The forearm of our welding robot has two hand openings with cable plugs behind them, each closed by a flat steel lid, 3 mm thick. Please design the seal between lid and casting.

Take the centre of an opening as datum. The opening is 104 × 64 mm with 14 mm corner radii. Round it the casting has a flat milled seat, 148 × 104 mm. Four M6 screws pass through the joint at ±62 and ±40 mm. When they are tight, the lid must stand 1.2 mm above the seat, because one of the lids also rests on a neighbouring pad at that height.

The joint must keep out dust and splashes to IP54 at 0 to 45 °C, and it will meet grease. The lids come off for service. We need 2,000 a year.

The gap has to be 1.2 mm, so the free thickness decides the squeeze. Sheet of 1.5 mm would have to be pressed by 0.3 mm, or 20%. Nitrile rubber stands the grease.

In solid rubber, such a sheet would miss the gap. Rubber keeps its volume, so an 18 mm frame would have to spread to 22.5 mm. Even if it slid freely, that takes about 1 MPa, or 18 N per mm of frame, and would bow the lid by about 2 mm between screws 124 mm apart. The lid would stand too high, and midway the rubber would hardly be pressed.

So the sheet is soft closed-cell nitrile sponge, 2 mm thick. At 1.2 mm it is squeezed by 40% with about 0.07 MPa. That is 1.3 N per mm of frame, a fourteenth of what solid rubber takes, so the lid bows by less than 0.2 mm, and midway the sponge is still squeezed by 30%. The screw holes are 12.5 mm, to take four steel rings, 12 mm across, 6.4 mm in the bore and 1.2 mm thick, that stop the lid at its height.

The outline is 144 × 100 mm with 6 mm corners, which leaves 2 mm of seat all round. The window is 106 × 64 mm, so the sponge doesn't close off the opening.

That leaves a frame 18 to 19 mm wide. The 12.5 mm screw holes lie inside it, with 3.75 mm of sponge towards the outer edge and 10.75 mm towards the window. The frame is one closed piece, with no butt joint to leak.

At 2,000 a year a steel-rule die pays: one stroke cuts outline, window and holes from flat sheet. The shape asks nothing more of it than constant thickness and rounded corners.

The part in OpenSCAD (millimetres):

```openscad
// Lid gasket.

$fn = 96;

PACKING_T = 2;  // closed-cell nitrile sponge, free; the lid squeezes it to 1.2
SPACER_ROOM = 12.5;  // for steel rings round the screws, 12 across and 1.2 thick, which stop the lid

FOREARM_LID = [-72, 72, -50, 50];
FOREARM_LID_SCREWS = [for (u = [-62, 62], v = [-40, 40]) [u, v]];

eps = 0.01;

module oblong(u0, u1, v0, v1, r) {
    offset(r = r)
        translate([u0 + r, v0 + r])
            square([u1 - u0 - 2 * r, v1 - v0 - 2 * r]);
}

module plate(size, thickness, d, places) {
    u0 = size[0];
    u1 = size[1];
    v0 = size[2];
    v1 = size[3];

    difference() {
        linear_extrude(thickness)
            oblong(u0, u1, v0, v1, 6);

        for (p = places)
            translate([p[0], p[1], -eps])
                cylinder(d = d, h = thickness + 2 * eps);

        translate([0, 0, -eps])
            linear_extrude(thickness + 2 * eps)
                oblong(u0 + 19, u1 - 19, v0 + 18, v1 - 18, 12);
    }
}

plate(FOREARM_LID, PACKING_T, SPACER_ROOM, FOREARM_LID_SCREWS);
```
